Power, stop circuit and network leave the robot's base through three panel sockets that face upward, and something has to hold them. Take the datum on the vehicle's centre line, at the sockets' row and seat height. The sockets stand at 30, 80 and 130 mm to the left. Each has an M22 thread 18 mm long, a 27 mm collar above and a 26 mm hexagon nut that is fitted from below.

The welded chassis has side walls with inner faces 219 mm to each side. Their top flanges turn inward 8 mm above the datum. In front, the end wall's corners come within 38 mm of the row. Wiring runs 35 mm below. A fitter pushes a plug home with up to 100 N, and the sockets shouldn't dip noticeably. 300 a year, indoors.

A strip between the side walls would do the job but for its span of 438 mm. Flat 3 mm steel, 66 mm wide, would dip 100 × 438³ / (48 × 210,000 × 149) = 5.6 mm under a plug. Turning both edges down 25 mm raises the section's stiffness about 120 times, and the dip falls to about 0.05 mm.

So it is a channel in S235, laser cut with its three 22.5 mm holes and bent twice, then welded to the walls and powder coated with them. The flanges point down, which leaves the collars a flat seat. They end 10 mm above the wiring. Between them is 60 mm of room, enough to get a spanner round a nut that is 30 mm over its corners. The front flange stands 33 mm from the row, 5 mm short of the end wall's corners.

The part in build123d (millimetres):

```python
"""Socket bridge."""

from dataclasses import dataclass
from functools import cache
from math import acos, radians, sin, tan
from build123d import *

PITCH = {2.5: 0.45, 3: 0.5, 4: 0.7, 5: 0.8, 6: 1, 8: 1.25}
TAP_DRILL = {2.5: 2.05, 3: 2.5, 4: 3.3, 5: 4.2, 6: 5, 8: 6.8}
CHASSIS_T = 3
CORE_Y = 222
TOP_SOCKETS = (30, 80, 130)
DOWN = (0, 0, -1)


def corners(points, closed=True):
    """For each point (x, y) or (x, y, radius): the point itself, or the start, middle and end of the arc that rounds it."""
    out = []
    for k, p in enumerate(points):
        here = Vector(p[0], p[1])
        if len(p) < 3 or not p[2] or not closed and k in (0, len(points) - 1):
            out.append((here,))
            continue
        a, b = ((Vector(*q[:2]) - here).normalized() for q in (points[k - 1], points[(k + 1) % len(points)]))
        half = acos(a.dot(b)) / 2
        out.append((here + a * p[2] / tan(half), here + (a + b).normalized() * (p[2] / sin(half) - p[2]), here + b * p[2] / tan(half)))
    return out


def outline(points, plane=Plane.XY):
    """A sketch through points, rounded where a point has a radius."""
    turns = corners(points)
    with BuildSketch(plane) as sketch:
        with BuildLine():
            for before, turn in zip(turns[-1:] + turns, turns):
                if (turn[0] - before[-1]).length > 1e-6:
                    Line(before[-1], turn[0])
                if len(turn) == 3:
                    ThreePointArc(*turn)
        make_face()
    return sketch.sketch


def revolved(profile, mode=Mode.ADD, at=Location()):
    """Revolves a profile of (radius, z) about z."""
    revolve(outline(profile, Plane(at * Plane.XZ.location)), Axis.Z.located(at), mode=mode)


def prism(points, start, end, plane=Plane.XY, mode=Mode.ADD):
    extrude(outline(points, plane.offset(start)), end - start, dir=plane.z_dir, mode=mode)


def turned(profile, holes=()):
    with BuildPart() as piece:
        revolved(profile)
        drilled(holes)
    return piece.part


@dataclass(frozen=True)
class Drilling:
    """A hole from a point on a face. tap: length of thread, d being its size; sink: countersink across; seat: counterbore across and deep; fine: a fine pitch."""
    at: tuple
    along: tuple
    d: float
    depth: float
    tap: float = 0
    sink: float = 0
    seat: tuple = ()
    ream: bool = False
    blind: bool = False
    fine: float = 0

    pitch = property(lambda h: h.fine or PITCH[h.d])


@cache
def drill_shape(d, depth, tap, sink, seat, blind):
    core = TAP_DRILL[d] / 2 if tap and blind else d / 2
    top = seat[0] if seat else d
    mouth = ([(sink / 2, 0), (top / 2, (sink - top) / 2)] if sink else [(top / 2, 0)]) + ([(top / 2, seat[1]), (d / 2, seat[1])] if seat else [])
    return turned([(0, 0), *mouth, *([(d / 2, tap), (core, tap)] if tap and blind else []), (core, depth), (0, depth + blind * core * tan(radians(31)))])


def drilled(holes):
    if holes:
        add([Plane(h.at, z_dir=h.along).location * drill_shape(h.d, h.depth, h.tap, h.sink, h.seat, h.blind) for h in holes], mode=Mode.SUBTRACT)


@dataclass(frozen=True)
class Fold:
    """A sheet whose bends are parallel: the line of one face in the plane, the metal lying left of it, bent to an inside radius of one thickness."""
    line: tuple
    t: float
    plane: Plane

    def section(self):
        points = [Vector(*p) for p in self.line]
        ways = [(b - a).normalized() for a, b in zip(points, points[1:])]
        face, back = [], []
        for p, a, b in zip(points, ways[:1] + ways, ways + ways[-1:]):
            q, turn = p + Vector(-a.Y - b.Y, a.X + b.X) * (self.t / (1 + a.dot(b))), a.cross(b).Z
            radii = (0, 0) if abs(turn) < 1e-6 else (2 * self.t, self.t) if turn > 0 else (self.t, 2 * self.t)
            face.append((p.X, p.Y, radii[0]))
            back.append((q.X, q.Y, radii[1]))
        return face + back[::-1]


def folded(fold, start, end):
    prism(fold.section(), start, end, fold.plane)


BRIDGE = Fold(((33, -25), (33, 0), (-33, 0), (-33, -25)), CHASSIS_T, Plane.XZ)
fold = BRIDGE
start = CHASSIS_T - CORE_Y
end = CORE_Y - CHASSIS_T
holes = [Drilling((0, y, 0), DOWN, 22.5, CHASSIS_T) for y in TOP_SOCKETS]

with BuildPart() as piece:
    folded(fold, start, end)
    drilled(holes)

result = piece.part
```
